To charge, an indoor robot backs onto a dock. This part holds its two live contact strips clear of the round body. Datum: centre of a flat seat on the robot's plastic skirt.

- Seat: 111 mm wide, with room for 55 mm of height. M4 × 10 screws come through its 3.5 mm wall at x = ±39 mm; a 14 mm hole in its middle passes the leads.
- Strips: brass, 80 × 10 × 8 mm, backs 40 mm off the seat, centred 11 mm above and below the middle. Each has M3 threads at x = ±25 mm for fixing and at x = 15 mm for a 6 mm ring terminal, which must touch the brass.
- 29 V, 5 A between the strips.
- The robot may press on the dock with 340 N.
- It is visible, and gets knocked.
- 1,000 a year for three years.

Live strips want an insulator, and a visible hollow box with bosses inside is a moulding at this quantity. I use ABS with 3 mm walls and 1 degree of draft.

The box is 109 × 53 mm at the seat and 40 mm deep. The last 13 mm step in by 1 mm, with a 4 mm round at the edge, and three shallow grooves run along each flank; behind the step they leave 1.7 mm of wall. The strips lie on the flat nose, with 12 mm between them.

Two bosses at x = ±39 mm run from the nose to the seat. They take threaded inserts for the M4 screws and prop the nose between the strips. The walls bear 340 N / 870 mm² = 0.39 MPa; the 3 mm nose between them is to be tested.

Each strip is screwed from inside through 3.4 mm holes. A slot 7.5 mm wide behind it lets the ring terminal lie on the brass, so the plastic isn't clamped in the current's path.

CAD program (FreeCAD, mm):

```python
"""Charging block."""

import math
import FreeCAD as App
import Part
from FreeCAD import Vector

COVER = 3  # wall
DRAFT = 1
DOCK_W = 110
DOCK_H = 54
DOCK_SEAT = 228
DOCK_Y = 268
DOCK_NOSE, DOCK_STEP, DOCK_GROOVE, DOCK_GROOVE_PITCH = 13, 1, (3, 0.8), 12
DOCK_SCREWS = 78
CONTACT_GAP = 22
CONTACT_SCREWS, TERMINAL_X = 50, 15
CLEAR = {3: 3.4, 4: 4.5, 5: 5.5, 6: 6.6, 10: 10.5}  # clearance holes for metric screws
DOCK_DEPTH = DOCK_Y - DOCK_SEAT
SLOPE = math.tan(math.radians(DRAFT))
Z = Vector(0, 0, 1)


def rounded_rectangle(width, height, radius, z):
    x, y = width / 2, height / 2
    cx, cy = x - radius, y - radius
    return Part.Wire([
        Part.makeLine(Vector(-cx, -y, z), Vector(cx, -y, z)),
        Part.makeCircle(radius, Vector(cx, -cy, z), Z, 270, 360),
        Part.makeLine(Vector(x, -cy, z), Vector(x, cy, z)),
        Part.makeCircle(radius, Vector(cx, cy, z), Z, 0, 90),
        Part.makeLine(Vector(cx, y, z), Vector(-cx, y, z)),
        Part.makeCircle(radius, Vector(-cx, cy, z), Z, 90, 180),
        Part.makeLine(Vector(-x, cy, z), Vector(-x, -cy, z)),
        Part.makeCircle(radius, Vector(-cx, -cy, z), Z, 180, 270),
    ])


def rectangle(x, y, width, height, z):
    dx, dy = width / 2, height / 2
    return Part.makePolygon([
        Vector(x - dx, y - dy, z),
        Vector(x + dx, y - dy, z),
        Vector(x + dx, y + dy, z),
        Vector(x - dx, y + dy, z),
        Vector(x - dx, y - dy, z),
    ])


def slot(y, half_length, radius, z):
    """Slot along x, half_length from its middle to each end's centre."""
    return Part.Wire([
        Part.makeLine(Vector(-half_length, y - radius, z), Vector(half_length, y - radius, z)),
        Part.makeCircle(radius, Vector(half_length, y, z), Z, -90, 90),
        Part.makeLine(Vector(half_length, y + radius, z), Vector(-half_length, y + radius, z)),
        Part.makeCircle(radius, Vector(-half_length, y, z), Z, 90, 270),
    ])


def dock_body(inset):
    """Its nose steps in."""
    steps = []
    for step, depth in ((0, DOCK_DEPTH - DOCK_NOSE), (DOCK_STEP, DOCK_DEPTH)):
        width = DOCK_W - 1 - 2 * (step + inset)
        height = DOCK_H - 1 - 2 * (step + inset)
        radius = 7 - step - inset
        draw_in = (depth - inset) * SLOPE
        steps.append(Part.makeLoft([
            rounded_rectangle(width, height, radius, 0),
            rounded_rectangle(width - 2 * draw_in, height - 2 * draw_in, radius - draw_in, depth - inset),
        ], True, True))
    body = steps[0].fuse(steps[1]).removeSplitter()
    top = [e for e in body.Edges if abs(e.CenterOfMass.z - (DOCK_DEPTH - inset)) < 0.001]
    return body.makeFillet(4 - inset, top)


def dock_outside():
    width, depth = DOCK_GROOVE
    across = 2 * (depth + DOCK_STEP - 0.3)
    length = 2 * DOCK_NOSE
    spread = 2 * length * SLOPE
    grooves = []
    for x in (-(DOCK_W - 1) / 2, (DOCK_W - 1) / 2):  # three grooves along each flank
        for y in (-DOCK_GROOVE_PITCH, 0, DOCK_GROOVE_PITCH):
            grooves.append(Part.makeLoft([
                rectangle(x, y, across, width, DOCK_DEPTH - length),
                rectangle(x, y, across + spread, width + spread, DOCK_DEPTH),
            ], True, True))
    return dock_body(0).cut(grooves).removeSplitter()


def dock_hollow():
    room = dock_body(COVER)
    for x in (-DOCK_SCREWS / 2, DOCK_SCREWS / 2):
        base = Vector(x, 0, 0)
        room = room.cut(Part.makeCone(4.5, 4.9, DOCK_DEPTH - COVER, base))
        room = room.fuse(Part.makeCylinder(2.5, 9, base))
        room = room.fuse(Part.makeCone(2.5, 2.1, DOCK_DEPTH - COVER, base))
    for x in (-CONTACT_SCREWS / 2, CONTACT_SCREWS / 2):
        for y in (-CONTACT_GAP / 2, CONTACT_GAP / 2):
            room = room.fuse(Part.makeCylinder(CLEAR[3] / 2, 6, Vector(x, y, DOCK_DEPTH - 4)))
    depth = COVER + 2
    for y in (-CONTACT_GAP / 2, CONTACT_GAP / 2):  # the ring terminals lie on the brass itself
        room = room.fuse(Part.makeLoft([
            slot(y, TERMINAL_X, 7.5 / 2, DOCK_DEPTH + 1),
            slot(y, TERMINAL_X, 7.5 / 2 + depth * SLOPE, DOCK_DEPTH + 1 - depth),
        ], True, True))
    return room.removeSplitter()


block = dock_outside().cut(dock_hollow()).removeSplitter()

result = block
Part.show(result)
```
